A hardened steel tool sleeve has slots 0.8 mm wide that run out through its front face. Coolant must not follow them. Each slot is crossed by a drilled hole, and this part stops the slot there.

- Hole: radial, 2.5 mm in diameter (+0.06), centred 2.5 mm behind the sleeve's face. It runs from 8 mm to 14.84 mm from the sleeve's axis.
- The slot lies along the sleeve's axis and opens into the hole on both sides, over its full length.
- A 16 mm tool shank closes the hole's inner end. A nut seat, sloped 30° to the sleeve's axis and widening rearward, closes the outer end.
- Coolant at 60 bar from behind, oil or water-based, 5 to 60 °C.
- Goes in from outside, stays put with shank and nut removed, and can be renewed.
- No trimming after fitting.
- 40,000 a year.

The plug has to press hard on the walls beside the slot without spilling out of a hole that is closed at both ends. An oval section does this: 2.8 mm across the slot and 2.3 mm along it. The round hole squeezes the wide way by 11%, yet the section has only 3% more area than the hole. A round 2.8 mm plug would have 25% more and would need trimming. As moulded, the narrow way also clears the slot's edges.

FKM suits oil and water-based coolant. At 90 Shore A it bridges the 0.8 mm slot, where 60 bar shears it at about 1 MPa.

On its axis the plug is 7.04 mm long, 0.1 mm proud at each end, so shank and nut shut it in. The outer end slants 30° to match the seat. The inner end tapers 0.2 mm a side over 0.5 mm and enters freely. The mould parts at the slanted end, which keeps flash off the sealing sides.

The model, in FreeCAD:

```python
"""Sealing plug. Stands on its inner end, with the slot along X."""

from math import radians, tan
import FreeCAD as App
import Part
from FreeCAD import Vector

FACE_D = 26.8
NOSE_ANGLE = 30
BORE_D = 16  # takes a 16 h8 tool shank
PLUG_AT = 2.5
PLUG_WIDTH, PLUG_THICKNESS = 2.8, 2.3  # across the slot, and along it, where it clears the slot's edges
PLUG_PROUD = 0.1  # at each end, before it grows
LEAD_LENGTH, LEAD_DEPTH = 0.5, 0.2  # the inner end enters the hole freely


def nose_r(depth):
    """Radius of the nose cone at a depth behind the face."""
    return FACE_D / 2 + depth * tan(radians(NOSE_ANGLE))


PLUG_LENGTH = nose_r(PLUG_AT) - BORE_D / 2 + 2 * PLUG_PROUD
PLUG_TOP = App.Placement(
    Vector(0, 0, PLUG_LENGTH), App.Rotation(Vector(0, 1, 0), -NOSE_ANGLE)
)  # the plug's outer end slants with the nose cone

outline = Part.Ellipse(Vector(0, PLUG_WIDTH / 2, 0), Vector(-PLUG_THICKNESS / 2, 0, 0), Vector(0, 0, 0))
plug = Part.Face(Part.Wire(outline.toShape())).extrude(Vector(0, 0, PLUG_LENGTH + PLUG_THICKNESS))

inner_edges = [e for e in plug.Edges if abs(e.CenterOfMass.z) < 1e-6]
plug = plug.makeChamfer(LEAD_LENGTH, LEAD_DEPTH, inner_edges)  # the first length runs up the side

above = Part.makeBox(
    2 * PLUG_WIDTH, 2 * PLUG_WIDTH, 2 * PLUG_WIDTH, Vector(-PLUG_WIDTH, -PLUG_WIDTH, 0)
)
plug = plug.cut(above.transformed(PLUG_TOP.toMatrix()))

result = plug
Part.show(result)
```
